Eight 5.953 mm balls run on a 25.3 mm pitch circle in each row of a small roller bearing, and this part keeps them 45 degrees apart. It goes in from the open end after the balls, and must then hold itself on them. From the plane of the ball centres, a seal closes that end: its flat steel face is 4.05 mm out, and from 3.35 mm outward it leaves only the space between 22.8 and 28.8 mm in diameter. Further in, the rings leave 21.5 to 29.1 mm, and the other row's half begins 3.05 mm inward. The balls carry all the bearing load; this part only rides round with them at up to 455 rpm, in grease at -10 to 80 °C. Each bearing takes two, so 100,000 are needed yearly.

Since the part only spaces the balls and must spring over them, it is a crown of unfilled PA6, injection moulded. A closed back ring carries two claws at each ball, parted from their neighbours by slots so that they can bend.

The pockets are 6.1 mm across, 0.07 mm clear of the ball all round. The claws reach 1.4 mm past the ball centres. In every second pocket they close to 5.4 mm there and hook the ball; the other four pockets are open straight toward the tips. Four hooked pockets need four side slides in the tool, where eight would need eight. They run straight outside the pitch circle so that the slides can withdraw.

The ring lies between 23.5 and 28 mm in diameter. Its back is 0.7 mm thick behind a ball and 0.3 mm from the seal. The gate is sunk 0.5 mm in a recess, so its stub cannot rub there.

CAD program (FreeCAD, mm):

```python
"""Cage. Snap-in crown: a closed back ring with two springy claws at each ball."""

from math import radians, sqrt, tan
import FreeCAD as App
import Part
from FreeCAD import Vector

BALLS = 8  # in each row
PITCH_D = 25.3
CAGE_ID, CAGE_OD = 23.5, 28
CAGE_BACK, CAGE_TIP = 3.75, -1.4  # from the ball centres
POCKET_D = 6.1
HOOKED = BALLS // 2  # every second pocket has hooks, and is straight outside the pitch circle for its slide
NOTCH_W, NOTCH_FLOOR, NOTCH_FLARE = 1.6, 2.6, 4
DRAFT = 1
GATE_ANGLE = 31  # the gate lies over the root of a plain claw
RECESS_W, RECESS_DEPTH, RECESS_DRAFT = 2.2, 0.5, 30  # a recess keeps its vestige off the seal core


def pocket_former(reach):
    """A ball pocket: half a sphere about the ball's centre, opening along +x."""
    radius = POCKET_D / 2
    # the profile lies on the -z side, so that the seam falls in the pocket's open part
    arc = Part.Arc(
        Vector(0, 0, -radius),
        Vector(-radius / sqrt(2), 0, -radius / sqrt(2)),
        Vector(-radius, 0, 0),
    ).toShape()
    lines = Part.makePolygon([
        Vector(-radius, 0, 0),
        Vector(reach, 0, 0),
        Vector(reach, 0, -radius - reach * tan(radians(DRAFT))),
        Vector(0, 0, -radius),
    ])
    profile = Part.Face(Part.Wire([arc] + lines.Edges))
    return profile.revolve(Vector(0, 0, 0), Vector(1, 0, 0), 360)


def groove_former(mouth_w, mouth_z, floor_w, floor_z, radius):
    """A groove along x, right across the ring, with rounded floor corners."""
    length = CAGE_OD - CAGE_ID
    profile = Part.makePolygon([
        Vector(-length / 2, -mouth_w / 2, mouth_z),
        Vector(-length / 2, mouth_w / 2, mouth_z),
        Vector(-length / 2, floor_w / 2, floor_z),
        Vector(-length / 2, -floor_w / 2, floor_z),
        Vector(-length / 2, -mouth_w / 2, mouth_z),
    ])
    groove = Part.Face(profile).extrude(Vector(length, 0, 0))
    corners = [
        edge for edge in groove.Edges
        if abs(edge.CenterOfMass.z - floor_z) < 1e-6 and abs(edge.CenterOfMass.y) > 1e-6
    ]
    return groove.makeFillet(radius, corners)


def recess_former():
    """The gate's recess, right across the back ring."""
    floor_w = RECESS_W - 2 * RECESS_DEPTH * tan(radians(RECESS_DRAFT))
    return groove_former(RECESS_W, CAGE_BACK, floor_w, CAGE_BACK - RECESS_DEPTH, RECESS_DEPTH / 2)


def around(former, start, count):
    """Copies of a former, evenly spaced on the pitch circle."""
    placed = former.translated(Vector(PITCH_D / 2, 0, 0))
    return [
        placed.rotated(Vector(0, 0, 0), Vector(0, 0, 1), start + i * 360 / count)
        for i in range(count)
    ]


lean = (CAGE_BACK - CAGE_TIP) * tan(radians(DRAFT))
flare = (NOTCH_FLOOR - CAGE_TIP) * tan(radians(NOTCH_FLARE))
pocket, recess = pocket_former(POCKET_D), recess_former()
notch = groove_former(NOTCH_W + 2 * flare, CAGE_TIP, NOTCH_W, NOTCH_FLOOR, NOTCH_W / 3)

section = Part.makePolygon([
    Vector(CAGE_ID / 2 + lean, 0, CAGE_TIP),
    Vector(CAGE_OD / 2 - lean, 0, CAGE_TIP),
    Vector(CAGE_OD / 2, 0, CAGE_BACK),
    Vector(CAGE_ID / 2, 0, CAGE_BACK),
    Vector(CAGE_ID / 2 + lean, 0, CAGE_TIP),
])
cage = Part.Face(section).revolve(Vector(0, 0, 0), Vector(0, 0, 1), 360)
cage = cage.cut(around(pocket, 0, HOOKED))
open_pocket = pocket.rotated(Vector(0, 0, 0), Vector(0, 1, 0), 90)  # open toward the claw tips
cage = cage.cut(around(open_pocket, 360 / BALLS, BALLS - HOOKED))
cage = cage.cut(around(notch, 0.5 * 360 / BALLS, BALLS))
cage = cage.cut(around(recess, GATE_ANGLE, 1))

result = cage.removeSplitter()
Part.show(result)
```
